Design the bearing that guides a hard-chromed 80 mm rod where it leaves an electric cylinder. It sits in a 90 mm bore in a steel flange, 42 mm deep from its shoulder to a buffer ring, and grease arrives through a 3 mm way 21 mm from that shoulder, while the bearing may be fitted at any angle. The rod slides 50 mm at up to 33 mm/s and carries no side load but its own group's weight, about 150 N when the cylinder lies flat; the place is indoors, 5 to 40 °C, and 200 are needed a year.

With 150 N on roughly 80 x 36 mm of running surface the pressure is only 0.05 MPa, so wear and alignment matter more than strength. Phosphor bronze runs well on chrome with grease.

The bush fills the 42 mm bore for the longest guide. Its outside is 90.1 mm, a 0.1 mm press fit, and its bore is turned to 80.2 mm because pressing in closes it to about 0.1 mm of play. Both diameters are turned in one chucking, so they run true to each other.

An outer ring groove at mid-length meets the flange's grease way whatever the angle. Four 3 mm holes lead on to an inner groove that spreads the grease round the rod. The inner groove is 0.9 mm deep and the outer one 1.05 mm, and they leave 3 mm of the 5 mm wall between them. The edges at both ends have 1 mm chamfers, which also help the bush into its bore.

The model, in CadQuery:

```python
"""Rod bush. Its outer groove takes grease from the flange's nipple however the bush is turned."""

import cadquery as cq

LEAD_IN = 1
ROD_D = 80
BUSH_D, BUSH_L, BUSH_PRESS, BUSH_PLAY = 90, 42, 0.1, 0.2  # pressing in closes the play to 0.11
BUSH_GROOVE_D, BUSH_FEED_D, BUSH_GROOVE_W, BUSH_HOLES = 82, 88, 4, 4  # grease grooves inside and outside, joined by cross holes
GREASE_WAY = 3
BUSH_GROOVE_Z = BUSH_L / 2


def ring(bore, outside, z0, z1):
    """A plain ring about Z."""
    return cq.Workplane("XY", origin=(0, 0, z0)).circle(outside / 2).circle(bore / 2).extrude(z1 - z0)


low, high = BUSH_GROOVE_Z - BUSH_GROOVE_W / 2, BUSH_GROOVE_Z + BUSH_GROOVE_W / 2
part = (
    ring(ROD_D + BUSH_PLAY, BUSH_D + BUSH_PRESS, 0, BUSH_L)
    .faces("|Z").edges().chamfer(LEAD_IN)
    .cut(ring(ROD_D, BUSH_GROOVE_D, low, high))
    .cut(ring(BUSH_FEED_D, BUSH_D + 1, low, high))
)

cross_hole = cq.Workplane("YZ", origin=(ROD_D / 2 - 5, 0, BUSH_GROOVE_Z)).circle(GREASE_WAY / 2).extrude(BUSH_D - ROD_D)
for k in range(BUSH_HOLES):
    part = part.cut(cross_hole.rotate((0, 0, 0), (0, 0, 1), 360 * k / BUSH_HOLES))

result = part
```
